Design the lower body of a round pool-floor robot, 40,000 a year, showing at least 2 litres of dirt. Datum: pool floor under the centre, X forwards. Shell (radius 175) and flat filter sit at z = 72. A pod with a soft lip 98 across fills the middle down to z = 26. Wheels, 84 × 25, turn at z = 42, outer faces at y = ±174, on 7 mm shoulder bolts with M5 tails. Forks with 37 mm rollers pivot at x = ±161.5 below z = 43, on 11 mm feet and 6.5 mm necks; a wall puts 350 N on a roller, and the front fork clicks at 0 and ±15°. Four 27 mm latches at 45° hook a rim at z = 68.8 and click at z = 45.7. Water enters at (87, -66) and (-87, 66) under 30 × 90 flaps, beside 96 mm floor strips, and drains behind four 58 × 32 flaps. Ballast plates, 100 × 40 × 5, lie at y = ±112.

The dirt must show and the wheels hang on this part, so it is moulded in clear polycarbonate with 4 mm walls. The floor lies at z = 25 to 29, which leaves about 2.9 litres below the filter.

A chimney of 48.6 mm radius rises round the pod, and its bore widens upward, so the lip runs free above about z = 55. The water inlets rise to z = 44, so the first 15 mm of settled dirt stays below their flaps.

Hoods arch over the wheels. The roller pockets have flat roofs at z = 43 for the forks to bear on, and each pivot's boss runs into the outer wall, which helps it take the 350 N. The front roof has three dimples, the rear one.

Flat bays in the side wall take latches and drains. Each drain has nine slots, 2.2 mm wide, all cut along Y, so that one slide can form them although the panel stands at an angle. Shelves with windows catch the latches' tips.

The part in CadQuery (millimetres):

```python
"""Tray."""

import math
import cadquery as cq

SKIN = 4  # wall of shell and tray
SMALL_WALL = 2.5
PILOT = 2.4
BOSS = 7
COLLAR = 5.2
RIM_R = 175
JOINT_Z = 72
LATCH_ANGLES = (45, 135, 225, 315)
LATCH_PIVOT = (171, 78.5)
LATCH_FACE = 176.5
TONGUE_Z = -33
BARB_Y = (6.5, 10)
CATCH_Z, CATCH_THICKNESS, CATCH_END_X, CATCH_WINDOW = LATCH_PIVOT[1] + TONGUE_Z + 0.15, 3, 131.6, (167.6, LATCH_PIVOT[0])  # loop on the tray
TRAY_R, TRAY_BOTTOM, FLANGE_Z = 173.5, 25, 68.8
BAY_START, LATCH_BAY, PANEL_ANGLE, PANEL = 38, 164.5, 60, 162  # angles from X, and distances of the flat walls
WELL_R, WELL_Y = 46, 145
POST_X, SILL_Z, FLANGE_RIB_X = 108.7, 28, (68, 88)
CHIMNEY_R = 48.6
MOUTH_AT, MOUTH_SIZE, MOUTH_Z = (87, -66), (16, 84), (17, 44)
SKIRT_X = 13.5
SKIRT_SCREWS = [(6, -24), (6, 24)]
SKIRT_COLLAR_Z = TRAY_BOTTOM - 2.1  # leaves the strip's foot squeezed by a sixth
FLAP_SCREWS = [(-13, -36), (-13, 36)]
DRAIN_Y, DRAIN_SIZE, DRAIN_Z, DRAIN_STUDS, DRAIN_STUD_Z = 5.5, (58, 32), 33.5, (-20, 20), 62.5
SLOT_Z = DRAIN_Z + 8
FILTER_BORE_R = 49.8
HOOD_LEDGE = 1.6
BALLAST_SIZE, BALLAST_Y, BALLAST_Z, BALLAST_SCREWS, BALLAST_HOLE = (100, 40, 5), 112, 31, [(-32, 0), (32, 0)], 7
WHEEL_R = 42
AXLE_THREAD = 5
AXLE_SEAT_Y = 153
ROLLER_X = 161.5
ROLLER_PIN = (4, 20)
FORK_TOP = 43
FORK_BOSS_TOP = 50
FORK_PIVOT_D = 6.5
DETENT_R = 23
STEERING = 15
FORK_FOOT_D = 11
FORK_FOOT_HEIGHT = 2.5
FORK_FOOT_FILLET = 0.8
FORK_PLAY = 0.3
HALF_TURNS = (0, 180)


def polar(r, angle):
    return r * math.cos(math.radians(angle)), r * math.sin(math.radians(angle))


def lean(height, draft=1.0):
    return height * math.tan(math.radians(draft))


def outline(points):
    """A sketch through corners (x, y), or (x, y, radius) where they are rounded."""
    corners = [p[:2] for p in points]
    sketch = cq.Sketch().polygon(corners + corners[:1])
    for x, y, *radius in points:
        if radius and radius[0] > 0:
            sketch = sketch.reset().vertices(cq.selectors.NearestToPointSelector((x, y, 0))).fillet(radius[0])
    return sketch.reset()


def turned(points):
    """A solid of revolution about Z through (radius, z) corners."""
    return cq.Workplane("XZ").polyline(points).close().revolve(360, (0, 0, 0), (0, 1, 0))


def drawn(body, z0, z1):
    """A body that stands on XY, moved to z0 and pointing toward z1."""
    if z1 < z0:
        body = body.mirror("XY")
    return body.translate((0, 0, z0))


def prism(points, z0, z1, draft=1.0):
    """An outline drawn from z0 to z1, up or down, narrowing by the draft on its way."""
    return drawn(cq.Workplane("XY").placeSketch(outline(points)).extrude(abs(z1 - z0), taper=draft), z0, z1)


def block(xs, ys, zs, draft=1.0, r=0):
    """A box between two x, two y and two z, narrowing from the first z to the second."""
    (x0, x1), (y0, y1) = sorted(xs), sorted(ys)
    return prism([(x0, y0, r), (x1, y0, r), (x1, y1, r), (x0, y1, r)], *zs, draft)


def peg(d, z0, z1, draft=1.0):
    """A round boss or hole of diameter d at z0, narrowing toward z1."""
    return turned([(0, z0), (d / 2, z0), (d / 2 - lean(abs(z1 - z0), draft), z1), (0, z1)])


def pilot(mouth, floor, d=PILOT):
    """A deep cored hole for a thread-forming screw, d wide at half its depth."""
    return peg(d + lean(abs(floor - mouth), 0.6), mouth, floor, 0.6)


def tube(r0, r1, z0, z1, draft=1.0):
    """A ring-shaped wall or groove between two radii at z0, thinning toward z1."""
    thin = lean(abs(z1 - z0), draft)
    return turned([(r0, z0), (r1, z0), (r1 - thin, z1), (r0 + thin, z1)])


def wedge(span, z0, z1, draft=0.0):
    """A sector of that angle about +X."""
    return prism([(0, 0), polar(400, -span / 2), polar(400, span / 2)], z0, z1, draft)


def both(size):
    return -size / 2, size / 2


def along_y(shape):
    return shape.rotate((0, 0, 0), (1, 0, 0), -90)


def turn(angle):
    return cq.Location((0, 0, 0), (0, 0, 1), angle)


def spots(locations, points):
    """The (x, y) points as seen from each of the locations."""
    return [location * cq.Location((x, y, 0)) for location in locations for x, y in points]


def at(shape, locations):
    """Copies of a shape at the locations."""
    return cq.Workplane(obj=cq.Compound.makeCompound([shape.val().moved(location) for location in locations]))


def quarters(shape):
    """A feature of the first quarter, with its three mirror images."""
    return shape.mirror("XZ", union=True).mirror("YZ", union=True)


def around(shape, angles):
    return at(shape, [turn(a) for a in angles])


def across(points, ys):
    """An outline through (x, z) corners, drawn along Y."""
    return cq.Workplane("XZ", origin=(0, ys[1], 0)).polyline(points).close().extrude(ys[1] - ys[0])


def crossing(a, b):
    """Where two lines meet, each given as (angle of its normal, distance from the centre)."""
    (ax, ay), (bx, by) = polar(1, a[0]), polar(1, b[0])
    det = ax * by - ay * bx
    return (a[1] * by - b[1] * ay) / det, (ax * b[1] - bx * a[1]) / det


def bay_outline(t=0.0):
    """The recess of the side wall for a latch and a drain, grown by t."""
    lines = [(PANEL_ANGLE, 330), (1, WELL_R + SKIN + 2.8 - t), (PANEL_ANGLE, PANEL - t), (LATCH_ANGLES[0], LATCH_BAY - t), (BAY_START - 90, t)]
    return [crossing(a, b) for a, b in zip(lines, lines[1:] + lines[:1])]


def wheel_well(t=0.0):
    spread = lean(WHEEL_R - 15)
    sections = []
    for y in (130, 230):
        r = WELL_R + t + lean(y - TRAY_R, 0.6)
        sections.append(
            cq.Workplane("XZ", origin=(0, y, 0))
            .moveTo(r, WHEEL_R)
            .threePointArc((0, WHEEL_R + r), (-r, WHEEL_R))
            .lineTo(-r - spread, 15)
            .lineTo(r + spread, 15)
            .close()
            .val()
        )
    well = cq.Workplane(obj=cq.Solid.makeLoft(sections, True))
    return well.intersect(block((-80, 80), (WELL_Y - 0.7 - t, 260), (15, 100), 0.6))


def roller_pocket(t=0.0):
    return block((ROLLER_X - 28.5 - t, 210), both(31 + 2 * t), (15, FORK_TOP + t), 1.5, r=4 + t)


def above_flange():
    return turned([(0, FLANGE_Z - 5.8), (260, FLANGE_Z + 2.9), (260, 120), (0, 120)])


def tray_wall(t=0.0, corner=0.0):
    foot = TRAY_R - t - lean(JOINT_Z - TRAY_BOTTOM - t, 1.5)
    wall = turned([(0, TRAY_BOTTOM + t), (foot, TRAY_BOTTOM + t), (TRAY_R - t, JOINT_Z), (0, JOINT_Z)])
    return wall.edges("<Z").fillet(corner) if corner > 0 else wall


def tray_room(t=SKIN):
    """The room for the dirt, t inside the tray's skin."""
    return (
        tray_wall(t, 7 - t)
        .cut(quarters(prism(bay_outline(t + 0.4), TRAY_BOTTOM, JOINT_Z + 1, 0.7)))
        .cut(around(wheel_well(t), HALF_TURNS))
        .cut(around(roller_pocket(t), HALF_TURNS))
    )


def catch_window():
    return block((CATCH_WINDOW[0] - 0.05, CATCH_WINDOW[1]), both(2 * BARB_Y[1] + 1.2), (CATCH_Z, CATCH_Z + CATCH_THICKNESS + 0.5))


def catch_loop():
    """The shelf, in the first quarter, whose window takes a latch's barb and whose edge stops the latch. Its ends run along Y, as the mould's slide does."""
    edge, top = LATCH_FACE - SMALL_WALL, CATCH_Z + CATCH_THICKNESS
    shelf = across([(LATCH_BAY - 1, CATCH_Z), (edge, CATCH_Z), (edge, top - 0.3), (LATCH_BAY - 1, top)], (-30, 13))
    shelf = shelf.rotate((0, 0, 0), (0, 0, 1), LATCH_ANGLES[0])
    return shelf.intersect(prism([(POST_X, 90), (CATCH_END_X, 90), (CATCH_END_X - 0.6, 150), (POST_X, 150)], CATCH_Z, top, 0))


def under_catch():
    """The latch's bay beneath that shelf, drafted for the mould's cavity."""
    lines = [(90, 150), (180, -POST_X - 1.5), (LATCH_ANGLES[0], LATCH_BAY - 0.35), (0, CATCH_END_X - 2)]
    return prism([crossing(a, b) for a, b in zip(lines, lines[1:] + lines[:1])], TRAY_BOTTOM - 1, CATCH_Z, 0.6)


def on_panel(depth, y, z):
    """A place on the drain's flat wall in the first quarter, without its turn."""
    return cq.Location((turn(PANEL_ANGLE) * cq.Location((PANEL - depth, DRAIN_Y + y, z))).toTuple()[0])


def drain_holes():
    """Slots, and holes for the flap's studs, in the first quarter. They run along Y, as the mould's slide does."""
    slot = along_y(block(both(2.2), both(11), (3, -7)))
    hole = along_y(drawn(cq.Workplane("XY").slot2D(4.9, 3.3).extrude(11, taper=0.6), 3, -8))
    slots = at(slot, [on_panel(0, 5.5 * k - 22, SLOT_Z) for k in range(9)])
    return slots.union(at(hole, [on_panel(SKIN / 2, y, DRAIN_STUD_Z) * cq.Location((0, 2.5, 0)) for y in DRAIN_STUDS]))


def axle_bore():
    return peg(AXLE_THREAD + 0.4, AXLE_SEAT_Y, WELL_Y - 6, 0.55)


def chimney_bore():
    return turned([(0, TRAY_BOTTOM), (CHIMNEY_R, TRAY_BOTTOM), (CHIMNEY_R + 0.6, JOINT_Z - 1.5), (FILTER_BORE_R + 0.1, JOINT_Z), (0, JOINT_Z)])


def fork_pivot_side(base, end, play=0.0):
    """The (radius, z) corners from the top of a fork's foot, over a cone of 45 degrees, to the end of its pivot."""
    foot, neck = (FORK_FOOT_D + play) / 2 - lean(FORK_FOOT_HEIGHT), (FORK_PIVOT_D + play) / 2
    shoulder = base + FORK_FOOT_HEIGHT + play
    root = shoulder + foot - neck
    return [(foot, shoulder), (neck, root), (neck - lean(end - root), end), (0, end)]


def fork_bore():
    mouth = (FORK_FOOT_D + FORK_PLAY) / 2
    return turned([(0, FORK_TOP), (mouth + FORK_FOOT_FILLET, FORK_TOP), (mouth, FORK_TOP + FORK_FOOT_FILLET), *fork_pivot_side(FORK_TOP, FORK_BOSS_TOP, FORK_PLAY)])


def mouth_bore():
    return block(both(MOUTH_SIZE[0] + 0.6), both(MOUTH_SIZE[1] + 0.6), MOUTH_Z, 0.6, r=2.5)


MOUTHS = spots([turn(a) for a in HALF_TURNS], [MOUTH_AT])
SKIRTS = [mouth * turn(a) * cq.Location((SKIRT_X, 0, 0)) for mouth in MOUTHS for a in HALF_TURNS]
FORKS = spots([turn(a) for a in HALF_TURNS], [(ROLLER_X, 0)])
BALLASTS = [cq.Location((0, s * BALLAST_Y, 0)) for s in (-1, 1)]
BALLAST_TOP = BALLAST_Z + BALLAST_SIZE[2]

floor, (mouth_x, mouth_y) = TRAY_BOTTOM + SKIN, MOUTH_SIZE
bay = prism(bay_outline(), TRAY_BOTTOM - 1, JOINT_Z, 0).cut(above_flange())
# the sill and post that frame each drain
sill = turned([(150, SILL_Z - 0.7), (180, SILL_Z + 0.2), (180, SILL_Z + 3.4), (150, SILL_Z + 4.3)])
back = [(POST_X + 1.6, 118), (POST_X + 1.2, 140)]
sill = sill.intersect(prism(back + [(POST_X, 185), (40, 185), (40, 118)], 20, 40, 0))
post = prism(back + [(POST_X - 1.2, 140), (POST_X - 1.6, 118)], SILL_Z + 2, JOINT_Z, 0)
frame = sill.union(post)
for x in FLANGE_RIB_X:
    frame = frame.union(prism([(x + 1.3, 130), (x + 0.9, 165), (x - 0.9, 165), (x - 1.3, 130)], DRAIN_Z + DRAIN_SIZE[1] + 0.5, JOINT_Z, 0))
frame = frame.intersect(tray_wall()).intersect(bay)
# inside the shell the wheel's hood is thinner, which leaves a ledge for the filter
hood = (
    wheel_well(SKIN)
    .cut(peg(2 * (RIM_R - SKIN + 0.3), 100, JOINT_Z, 1))
    .union(wheel_well(SKIN - HOOD_LEDGE))
    .intersect(peg(2 * TRAY_R, JOINT_Z, 100, 1.5))
)
tray = (
    tray_wall(0, 7)
    .cut(quarters(bay))
    .union(quarters(frame))
    .union(around(hood, HALF_TURNS))
    .cut(tray_room())
    .cut(around(wheel_well(), HALF_TURNS))
    .cut(around(roller_pocket(), HALF_TURNS))
)
# lips that centre the shell, and loops into which the latches click
lip = tube(RIM_R - SKIN - 3, RIM_R - SKIN - 0.4, JOINT_Z, JOINT_Z + 2.8, 5).intersect(wedge(20, JOINT_Z, 80).rotate((0, 0, 0), (0, 0, 1), 62.5))
tray = (
    tray.union(quarters(lip))
    .cut(quarters(under_catch()))
    .union(quarters(catch_loop()))
    .cut(around(catch_window(), LATCH_ANGLES))
)
# seats of the ballast
seats = spots(BALLASTS, BALLAST_SCREWS)
tray = (
    tray.union(at(block(both(2.4), both(BALLAST_SIZE[1] - 2), (floor, BALLAST_Z)), seats))
    .union(at(peg(BALLAST_HOLE - 0.25, floor, BALLAST_TOP - 0.05), seats))
    .cut(at(pilot(BALLAST_TOP - 0.05, TRAY_BOTTOM + 1.7), seats))
)
# chimney in which the pod stands
tray = tray.union(turned([(0, floor), (CHIMNEY_R + 4, floor), (CHIMNEY_R + 3.4, JOINT_Z), (0, JOINT_Z)])).cut(chimney_bore())
# axle bosses
axles = [turn(a) * cq.Location((0, 0, WHEEL_R)) for a in HALF_TURNS]
tray = tray.union(at(along_y(peg(12.4, WELL_Y - 1, AXLE_SEAT_Y - 1)), axles)).cut(at(along_y(axle_bore()), axles))
# suction mouths, with bosses for their flaps and floor strips
flap_screws, skirt_screws = spots(MOUTHS, FLAP_SCREWS), spots(SKIRTS, SKIRT_SCREWS)
tray = (
    tray.union(at(block(both(mouth_x + 6), both(mouth_y + 6), (floor, MOUTH_Z[1]), r=5), MOUTHS))
    .union(at(block(both(mouth_x + 5.6), both(mouth_y + 5.6), (TRAY_BOTTOM, MOUTH_Z[0]), r=5), MOUTHS))
    .cut(at(mouth_bore(), MOUTHS))
    .union(at(peg(BOSS, floor, MOUTH_Z[1]), flap_screws))
    .cut(at(pilot(MOUTH_Z[1], floor + 0.5), flap_screws))
    .union(at(peg(BOSS + 0.3, floor, TRAY_BOTTOM + 10.5), skirt_screws))
    .union(at(peg(COLLAR, TRAY_BOTTOM, SKIRT_COLLAR_Z), skirt_screws))
    .cut(at(pilot(SKIRT_COLLAR_Z, TRAY_BOTTOM + 8), skirt_screws))
)
# drain slots, and holes for the studs of the drain flaps
tray = tray.cut(quarters(drain_holes()))
# pivots of the forks, in bosses that join the wall; the one at +x has three detents, the other one
boss, wall = FORK_FOOT_D / 2 + SMALL_WALL, TRAY_R - SKIN / 2 - ROLLER_X
fork_boss = prism([(-boss, -boss, boss - 1), (wall, -boss), (wall, boss), (-boss, boss, boss - 1)], FORK_TOP + 2, FORK_BOSS_TOP)
detent = turned([(0, FORK_TOP), (1.7, FORK_TOP), (0.7, FORK_TOP + 1), (0, FORK_TOP + 1)]).translate((-DETENT_R, 0, 0))
for fork, settings in zip(FORKS, ((-STEERING, 0, STEERING), (0,))):
    tray = tray.union(at(fork_boss, [fork])).cut(at(fork_bore(), [fork])).cut(at(detent, [fork * turn(a) for a in settings]))
    for side, limit in ((1, min(settings)), (-1, max(settings))):
        stop = fork * turn(limit) * cq.Location((-5.5, side * (ROLLER_PIN[1] / 2 + 1.8), 0))
        tray = tray.union(at(peg(3, FORK_TOP + 0.5, FORK_TOP - 2.9, 0), [stop]))  # stops

result = tray
```
